The right leg of a drone folds up by servo, crank and link. This piece holds the servo, the crank and one end of the leg's axle. Datum: a 12 mm rail that passes through, and the face that lies on the gear base. x is outward, y up, z away from the base.

- Fixing: M3 screws at (-13, 1) and (30, 1).
- Axle: 7.95 mm, at (4.5, -28), entering from the base's side. The leg's socket turns on it, with a 14 mm boss that ends at z -0.25.
- Crank: an 11.95 mm journal at (34.5, -24), from z -7.9 to 12.5.
- Servo: its ears rest at z 22, with four M4 screws on 49.5 × 10 mm centred on (44.6, -24). Between them its 40.4 × 20 mm case reaches down to z 14.5, and the collar round its shaft to z 12.9.
- Leg down, the crank's arm points inward and 41° down, between z -7.9 and -13. Landing presses its upper side with 4.7 N m, which must be stopped here.
- A landing loads the axle with up to 1,400 N, and the crank with 1,500 N at z -15.
- 3,000 a year.

The hard part is the crank, whose load lies outside its bearing. I make that bearing as long as the journal allows, 19.5 mm, in an 18 mm boss that stands out on both sides of the floor. The pressure at its end is 1,500 / (12 × 19.5) + 6 × 26,000 / (12 × 19.5²) = 41 MPa, which glass-filled nylon bears.

So the frame can be one moulding in PA6-GF30: a 3 mm floor and a 2.8 mm rim, 22 mm high up to the servo's ears. Ribs cross in the crank's boss. The axle sits 18 mm deep in its own ribbed boss. I estimate about 100 MPa at the mouth there, the closest place in the part and one to test.

A 7 mm stop meets the crank's tapered arm, at a lever of 12.8 mm about its axis, and takes 4.7 / 0.0128 = 370 N; it stands on a buttress of about 8 × 12 mm. Corners inside the rim are rounded with half the wall, the ribs' roots with a quarter. Both bearings are reamed in one jig, so that they stay parallel.

The part in CadQuery (millimetres):

```python
"""Right servo frame."""

import math
import cadquery as cq

DRAFT = 1  # mouldings, degrees
SEAT_DRAFT = 0.6  # moulded faces that guide or bear
CLEAR_3 = 3.2
PILOT_4 = 3.3
DECK = 413  # from the ground to the underside of the drone's bottom plate, under which the rail hangs
RAIL_D, RAIL_X, RAIL_DROP = 12, 77.5, 10  # 12 mm rails at 155 mm centres
TOP_RAIL_Z = DECK - RAIL_DROP
GEAR_WIDTH = 511
BUFFER_D = 28
HIP = cq.Vector(82, DECK - 38)
FOOT = cq.Vector(GEAR_WIDTH / 2 - BUFFER_D / 2, BUFFER_D / 2)
LEG_ANGLE = math.degrees(math.atan2(FOOT.y - HIP.y, FOOT.x - HIP.x))
AXLE_D = 8
AXLE_BOSS = 14
AXLE_SEAT = 18
PORT_X = (-13, 30)
PORT_DROP = 9
SERVO = HIP + cq.Vector(30, 4)
SERVO_L = 40.4
SERVO_W = 20
SERVO_AXIS = 10.1
SERVO_HOLES = (49.5, 10)
FRAME_T, FRAME_H, FRAME_WALL, FRAME_BOSS = 3, 22, 2.8, 8
JOURNAL_Z, JOURNAL_BOSS = (-7.5, 12), 18  # the crank's bearing, from the frame's inner face
LEVER = 33
LEVER_BACK = 33
CRANK = 21
OVER_CENTRE = 5
CRANK_HUB, CRANK_ENDS, CRANK_STOP_AT, CRANK_STOP_D, CRANK_STOP_H = 12, (7.5, 5), 14, 7, 4.5
SIDES = (1, -1)


def tan(degrees):
    return math.tan(math.radians(degrees))


def turned(x, y, degrees):
    """The vector (x, y), turned about the origin."""
    c, s = math.cos(math.radians(degrees)), math.sin(math.radians(degrees))
    return cq.Vector(x * c - y * s, x * s + y * c)


def from_rail(point):
    return (point.x - RAIL_X, point.y - TOP_RAIL_Z)


def rod(d, a, b, draft):
    """A round bar from a to b, which narrows toward b by its draft."""
    a, b = cq.Vector(*a), cq.Vector(*b)
    length = (b - a).Length
    return cq.Workplane(obj=cq.Solid.makeCone(d / 2, d / 2 - length * tan(draft), length, a, b - a))


def rib(xs, ys, height):
    """A rib up to that height, which narrows by its draft from z = 0."""
    return (
        cq.Workplane("XY", origin=(sum(xs) / 2, sum(ys) / 2, 0))
        .rect(xs[1] - xs[0], ys[1] - ys[0])
        .extrude(height, taper=SEAT_DRAFT)
    )


def well(centres, corner, floor):
    """A drafted pocket from the frame's open side down to the floor; its corners are rounded about these centres."""
    def section(z, r):
        return cq.Workplane("XY", origin=(0, 0, z)).polyline(centres).close().offset2D(r).val()

    lower = section(floor, corner - (FRAME_H - floor) * tan(SEAT_DRAFT))
    return cq.Workplane(obj=cq.Solid.makeLoft([lower, section(FRAME_H, corner)], True))


def roots_at(piece, z):
    """The edges round all that stands on the face at that height."""
    level = [face for face in piece.faces("|Z").vals() if abs(face.Center().z - z) < 1e-4]
    floor = max(level, key=lambda face: face.Area())
    return piece.newObject([edge for wire in floor.innerWires() for edge in wire.Edges()])


KNEE = HIP + turned(LEVER, 0, LEG_ANGLE - LEVER_BACK)
CRANK_ANGLE = math.degrees(math.atan2(KNEE.y - SERVO.y, KNEE.x - SERVO.x)) - OVER_CENTRE
SERVO_MIDDLE = SERVO + cq.Vector(SERVO_L / 2 - SERVO_AXIS, 0)
FLANK = math.asin((CRANK_ENDS[0] - CRANK_ENDS[1]) / CRANK)
CRANK_STOP = SERVO + turned(
    CRANK_STOP_AT,
    (CRANK_STOP_AT * math.sin(FLANK) - CRANK_ENDS[0] - CRANK_STOP_D / 2) / math.cos(FLANK),
    CRANK_ANGLE,
)

# The right one, about the rail: z = 0 lies on the gear base, and z points aft.
# Corners are rounded with half the wall, the roots of ribs with a quarter.
hip, axis, servo, stop = (from_rail(p) for p in (HIP, SERVO, SERVO_MIDDLE, CRANK_STOP))
half = SERVO_W / 2 + 0.6 + FRAME_WALL / 2
left, end = PORT_X[0] - 7.5, servo[0] + SERVO_HOLES[0] / 2 + FRAME_BOSS / 2 + 1
low, top = servo[1] - half - FRAME_WALL / 2, RAIL_DROP - 0.5
posts = [(servo[0] + s * SERVO_HOLES[0] / 2, servo[1]) for s in SIDES]
lean, corner = (FRAME_H - FRAME_T) * tan(SEAT_DRAFT), FRAME_WALL / 2 + 0.4
w = FRAME_WALL / 2

# the axle's boss, joined to the rim and ribbed to the middle rib and the servo's post
axle_boss = (
    rod(AXLE_BOSS, (*hip, 0), (*hip, AXLE_SEAT), SEAT_DRAFT)
    .union(rib((hip[0] - AXLE_D / 2, hip[0] + AXLE_D / 2), (low + 1, hip[1]), AXLE_SEAT))
    .union(rib((hip[0] - w, hip[0] + w), (hip[1], servo[1] + half), AXLE_SEAT))
    .union(rib((hip[0], posts[1][0] - 2), (hip[1] - w, hip[1] + w), AXLE_SEAT))
)

# the crank's bearing and the ribs that cross in it; the upright one passes the fixing screw's head
reach = SERVO_HOLES[0] / 2 - 2
bearing = (
    rod(JOURNAL_BOSS, (*axis, 0), (*axis, JOURNAL_Z[1]), SEAT_DRAFT)
    .union(rib((servo[0] - reach, servo[0] + reach), (servo[1] - w, servo[1] + w), JOURNAL_Z[1]))
    .union(rib((axis[0] + 1 - w, axis[0] + 1 + w), (low + 1.5, top - 1.5), JOURNAL_Z[1]))
)

# on a piece of the floor; their ends run into the walls
ribs = (
    cq.Workplane("XY", origin=(left, low - 1, 1))
    .box(end - left, top - low + 2, FRAME_T - 1, centered=False)
    .union(axle_boss)
    .union(bearing)
)
ribs = roots_at(ribs, FRAME_T).fillet(FRAME_WALL / 4)

outline = (
    cq.Sketch()
    .polygon([(left, top), (left, -6), (hip[0] - 10, low), (end, low), (end, -9), (end - 20, top), (left, top)])
    .vertices()
    .fillet(4)
)
frame = cq.Workplane("XY").placeSketch(outline).extrude(FRAME_H, taper=SEAT_DRAFT)

# inside the rim, between a rib and the posts for the servo's ears
inset = FRAME_WALL - lean + corner
rib_gap = FRAME_WALL / 2 - lean + corner
post_gap = (FRAME_BOSS - 0.8) / 2 + corner
above, below = servo[1] + half + rib_gap, servo[1] + half - rib_gap
left_slope = (hip[0] - 10 - left) / (low + 6)
right_slope = -20 / (top + 9)


def left_at(y):
    return left + (y + 6) * left_slope + inset * math.hypot(1, left_slope)


def right_at(y):
    return end + (y + 9) * right_slope - inset * math.hypot(1, right_slope)


fields = [
    [
        (left + inset, top - inset),
        (left + inset, -6 + inset * (1 - math.hypot(1, left_slope)) / left_slope),
        (left_at(above), above),
        (right_at(above), above),
        (right_at(top - inset), top - inset),
    ],
    [
        (left_at(below), below),
        (left_at(low + inset), low + inset),
        (posts[1][0] - post_gap, low + inset),
        (posts[1][0] - post_gap, below),
    ],
    [
        (posts[1][0] + post_gap, below),
        (posts[1][0] + post_gap, low + inset),
        (posts[0][0] - post_gap, low + inset),
        (posts[0][0] - post_gap, below),
    ],
]
for centres in fields:
    field = well(centres, corner, FRAME_T).faces("<Z").edges().fillet(FRAME_WALL / 2)
    frame = frame.cut(field.cut(ribs))

frame = frame.union(rod(JOURNAL_BOSS, (*axis, 0), (*axis, JOURNAL_Z[0]), DRAFT))
frame = roots_at(frame, 0).fillet(FRAME_WALL / 2)

# the crank's stop, and its buttress, which stands clear of the leg socket's boss
dx, dy = axis[0] - stop[0], axis[1] - stop[1]
slot_w = CRANK_STOP_D + 1
slot_l = 2 * 0.12 * math.hypot(dx, dy) + slot_w
slot_angle = math.degrees(math.atan2(dy, dx))
narrowing = 2 * JOURNAL_Z[0] * tan(DRAFT)
buttress = (
    cq.Workplane("XY", origin=(*stop, 0))
    .slot2D(slot_l, slot_w, slot_angle)
    .workplane(offset=JOURNAL_Z[0])
    .slot2D(slot_l + narrowing, slot_w + narrowing, slot_angle)
    .loft(ruled=True)
)
stop_end = JOURNAL_Z[0] - CRANK_STOP_H
frame = (
    frame.union(buttress)
    .union(rod(CRANK_STOP_D, (*stop, JOURNAL_Z[0]), (*stop, stop_end), SEAT_DRAFT))
    .cut(rod(3, (*stop, stop_end), (*stop, 0), SEAT_DRAFT))
    .cut(rod(RAIL_D + 0.5, (0, 0, 0), (0, 0, FRAME_H), -SEAT_DRAFT))
)

for x, y in posts:
    for s in SIDES:
        bolt = (x, y + s * SERVO_HOLES[1] / 2)
        frame = frame.cut(rod(PILOT_4 + 0.15, (*bolt, FRAME_H), (*bolt, FRAME_T), SEAT_DRAFT))
    # cores out between and beside them
    for dy in (-SERVO_HOLES[1], 0, SERVO_HOLES[1]):
        centres = [(x + i * 1.2, y + dy + j * 0.7) for i, j in ((-1, -1), (1, -1), (1, 1), (-1, 1))]
        frame = frame.cut(well(centres, 0.6, FRAME_T - 1))

# the reamed bores, from the inner side, and the holes for the gear plate
for at, z, d in ((axis, JOURNAL_Z[0], CRANK_HUB), (hip, 0, AXLE_D)):
    mouth = cq.Workplane(cq.Plane(origin=(*at, z), xDir=(1, 0, 0), normal=(0, 0, -1)))
    frame = frame.copyWorkplane(mouth).cskHole(d, d + 0.6, 90)
frame = (
    frame.copyWorkplane(cq.Workplane("XY", origin=(0, 0, FRAME_H)))
    .pushPoints([(x, RAIL_DROP - PORT_DROP) for x in PORT_X])
    .hole(CLEAR_3)
)

result = frame
```
